First gear of a servo's reduction, fixed on the motor's shaft. Datum: the motor's front face, z up along the shaft.

- Shaft: 1.5 mm across, 4.1 mm long, with eight straight ridges 1.54 mm across over the 2 mm from z = 1.7. A boss round it ends at z = 1.
- Mate: hardened steel wheel, 44 teeth, module 0.3, 20 degrees, profile shift -0.4, axis 8.1 mm away, teeth from z = 2.7 to 3.7. The ratio is 4.4:1.
- It turns in a bore of about 5 mm with a roof at z = 4.5.
- 18.5 mN m at stall; 15,200 rpm without load; greased.
- It must hold on the shaft without glue.
- 20,000 a year.

The ratio asks for ten teeth. Shifted out by 0.4 they all but escape undercut, and the tips measure 3.84 mm, well inside the 5 mm bore.

The load is small: 18.5 mN m at 1.5 mm radius is 12 N on the teeth. Brass C360 bears that and is soft enough for the shaft's hard ridges to cut into its bore, which locks it without glue. The bore is reamed to 1.5 mm, and 0.5 mm of metal remains between it and the tooth roots.

The blank is turned from bar, drilled, reamed and hobbed. The teeth run over the whole 2.5 mm, so the hob passes straight through. The mate covers only 1 mm of that; the rest gives the ridges a full grip. Pressed flush with the shaft's end, the pinion reaches from z = 1.6 to 4.1, clear of boss and roof. A small countersink at the motor's side leads the shaft in.

The model, in build123d:

```python
"""Motor pinion, drawn upside down: z = 0 is the end flush with the shaft's end, and z points to the motor."""

from math import acos, cos, pi, radians, sin, tan
from build123d import *

STAGES = [(0.3, 10, 44), (0.3, 13, 47), (0.4, 10, 35), (0.5, 11, 33)]  # module, pinion, wheel, from the motor on
PRESSURE_ANGLE, SHIFT = 20, 0.4
BACKLASH = {0.3: 0.05, 0.4: 0.03, 0.5: 0.06}  # of a mesh by its module, half off each gear, before hardening and the output gear's plating
GEAR_CHAMFER = 0.1
MOTOR_PINION_L = 2.5
MOTOR_SHAFT_D = 1.5


def tip_diameter(module, teeth, shift):
    return module * (teeth + 2 + 2 * shift)


def tooth_outline(module, teeth, shift):
    """Involute teeth, 2.25 modules deep, one of them on +x."""
    pitch_r, tip_r = module * teeth / 2, tip_diameter(module, teeth, shift) / 2
    base_r, root_r = pitch_r * cos(radians(PRESSURE_ANGLE)), tip_r - 2.25 * module
    thickness = module * (pi / 2 + 2 * shift * tan(radians(PRESSURE_ANGLE))) - BACKLASH[module] / 2
    foot_r = root_r + 0.3 * module

    def involute(r):
        return tan(acos(base_r / r)) - acos(base_r / r)

    def flank(r, side):
        half_gap = pi / teeth - thickness / (2 * pitch_r) - involute(pitch_r) + involute(max(r, base_r))
        return r * cos(half_gap), side * r * sin(half_gap)

    radii = [foot_r + (tip_r + 0.1 * module - foot_r) * share for share in (0, 0.15, 0.35, 0.65, 1)]
    with BuildSketch() as gap:
        with BuildLine():
            for side in (-1, 1):
                Spline([flank(r, side) for r in radii])
            ThreePointArc(flank(foot_r, -1), (root_r, 0), flank(foot_r, 1))
            Polyline(flank(radii[-1], -1), (tip_r + module, 0), flank(radii[-1], 1))
        make_face()
    with BuildSketch() as outline:
        Circle(tip_r)
        with PolarLocations(0, teeth, start_angle=180 / teeth):
            add(gap.sketch, mode=Mode.SUBTRACT)
    return outline.sketch


module, teeth, _ = STAGES[0]
with BuildPart() as part:
    extrude(tooth_outline(module, teeth, SHIFT), MOTOR_PINION_L)
    with Locations((0, 0, MOTOR_PINION_L)):
        CounterSinkHole(MOTOR_SHAFT_D / 2, MOTOR_SHAFT_D / 2 + GEAR_CHAMFER, counter_sink_angle=90)

result = part.part
```
